A prosthetic hand swings on its forearm cuff about two hinges beside the wearer's wrist. This part is the journal of one hinge.

Distances run along the hinge, from the face of a steel washer of 14 mm with a 7.2 mm hole:
- A flanged acetal bush with a 9 mm bore lies from 0.2 to 3.3 mm. It must turn freely and not come off.
- Beyond the bush is a recess 13.1 mm in diameter. In one hinge it ends at 4.8 mm, under a foam pad against the skin, so nothing may stand out; in the other it opens to the outside of the hand.
- From behind, the barrel of a sleeve nut comes through the washer, 6.95 mm in diameter and M4 inside. It stands 1.1 or 1.5 mm proud and is to centre the journal.
- An M4 countersunk screw, driven from the recess, clamps the journal to the washer with 0.6 N m.
- Radial load 265 N, swinging through 31° all day, in sweat.
- 800 a year, two to a hand.

Sweat and a plastic bush ask for a stainless journal that stays smooth, so I turn it from 316L bar. 303 is easier to turn, but its sulphur lets it pit in salty sweat, and a pitted shank wears the bush.

The shank is 8.9 mm in the 9 mm bore and 3.5 mm long, against 3.1 mm of bush. When the screw pulls it hard onto the washer, the bush keeps 0.4 mm of end play and can't be clamped. The load is 265 N / (8.9 × 3.1), about 10 MPa, which acetal takes at this slow swing.

A head of 12.5 × 1.1 mm keeps the bush on. It ends 4.6 mm from the washer, so it lies 0.2 mm below the foam pad. The screw's countersink is cut into head and shank, because there is no height for a screw head on top.

At the washer end, a 7 mm seat fits over the nut's barrel and centres the journal. It is 1.9 mm deep, more than the barrel's 1.5 mm, so the clamping force of roughly 700 N goes through the shoulder and not the barrel.

The model, in build123d:

```python
"""Wrist pivot. Flanged journal; it sits on the nut's barrel and bears on the washer, and its head lies sunk.
Z = 0 is the head's shoulder, and Z points to the washer, whose face lies at Z = 3.5."""

from build123d import *

LEAD_IN = 0.3
LUG_INSIDE = 34.6
ARM_INSIDE = 29.8
PIVOT_SHANK = 8.9
PIVOT_BORE = 4.2
PIVOT_HEAD = 12.5
PIVOT_HEAD_HEIGHT = 1.1
PIVOT_RECESS = 1.5
PIVOT_PLAY = 0.2
PIVOT_LENGTH = LUG_INSIDE - (ARM_INSIDE + PIVOT_RECESS - PIVOT_PLAY)
WRIST_SCREW = 4
BARREL_SEAT = 7
BARREL_ROOM = 1.9
HEAD_RATIO = 2.24
LOW = (Align.CENTER, Align.CENTER, Align.MIN)
HIGH = (Align.CENTER, Align.CENTER, Align.MAX)

with BuildPart() as pivot:
    Cylinder(PIVOT_HEAD / 2, PIVOT_HEAD_HEIGHT, align=HIGH)
    Cylinder(PIVOT_SHANK / 2, PIVOT_LENGTH, align=LOW)
    ends = edges().filter_by(GeomType.CIRCLE).sort_by(Axis.Z)
    chamfer([ends[0], ends[-1]], LEAD_IN)
    with Locations(Pos(0, 0, -PIVOT_HEAD_HEIGHT) * Rot(X=180)):
        CounterSinkHole(PIVOT_BORE / 2, HEAD_RATIO * WRIST_SCREW / 2, counter_sink_angle=90)
    with Locations((0, 0, PIVOT_LENGTH)):
        Hole(BARREL_SEAT / 2, BARREL_ROOM)

result = pivot.part
```
